The flight controller of a six-rotor drone has to sit at the centre of the body, right over a 186 mm round service hatch in the upper plate. Design the support that carries it there, and that comes away quickly when someone needs the hatch. The controller measures 64 x 96 x 24 mm, weighs 150 g and stands on a foam pad of the same outline; hard climbs load it with about 4 N. Four posts with M4 threads stand under the plate at x = ±103.9 and y = ±60 mm from the hatch's centre, with clearance holes above them. Leads rise through the hatch on all four sides of the controller. Yearly need: 100.

With only 4 N to carry, the shape follows from the posts and the leads. A flat 2 mm plate of 6061 is enough, laser-cut in one piece and anodised.

Its middle is 72 x 104 mm, which leaves a 4 mm border round the controller. Four 16 mm strips run from it to the posts, so four M4 screws free the whole support. The strips leave through its long sides, which keeps its ends free: 41 mm remain there to the hatch's edge for leads and plugs. The side leads rise between the strips.

A 36 x 64 mm window takes weight out of the middle. The pad still bears on a frame 14 mm wide at the sides and 16 mm at the ends. Inside corners are rounded to 6 mm where the strips meet the middle.

The model, in build123d:

```python
"""Controller bridge."""

import math
from build123d import *

CLEAR = {3: 3.4, 4: 4.5, 5: 5.5, 6: 6.2}


def turned(x, y, degrees):
    c, s = math.cos(math.radians(degrees)), math.sin(math.radians(degrees))
    return x * c - y * s, x * s + y * c


ARMS = 6
ARM_ANGLES = [360 / ARMS * k for k in range(ARMS)]
PLATE = 2
PANEL_ANGLES = [angle + 180 / ARMS for angle in ARM_ANGLES]
RING_POSTS = [turned(120, 0, angle) for angle in PANEL_ANGLES]
BRIDGE_POSTS = [(x, y) for x, y in RING_POSTS if abs(x) > 1]
BRIDGE, BRIDGE_LEG, BRIDGE_WINDOW = (72, 104), 16, (36, 64)  # it carries the flight controller over the hatch


def sharp_corners(sketch, convex):
    face, found = sketch.faces()[0], []
    for corner in face.vertices():
        a, b = [edge.tangent_at(end) * (1 - 2 * end) for edge in face.edges() for end in (0, 1) if (edge @ end - Vector(corner)).length < 1e-4]
        if 1 < a.get_angle(b) < 175 and face.is_inside(Vector(corner) + (a + b).normalized() * 0.3) == convex:
            found.append(corner)
    return found


def inside_corners(sketch):
    """The inside corners of a sketch's outline."""
    return sharp_corners(sketch, False)


with BuildPart() as bridge:
    with BuildSketch() as outline:
        RectangleRounded(*BRIDGE, 6)
        for angle in (PANEL_ANGLES[0], PANEL_ANGLES[2]):
            SlotCenterToCenter(2 * math.hypot(*BRIDGE_POSTS[0]), BRIDGE_LEG, rotation=angle)
        fillet(inside_corners(outline.sketch_local), 6)
        RectangleRounded(*BRIDGE_WINDOW, 6, mode=Mode.SUBTRACT)
        with Locations(*BRIDGE_POSTS):
            Circle(CLEAR[4] / 2, mode=Mode.SUBTRACT)
    extrude(amount=PLATE)

result = bridge.part
```
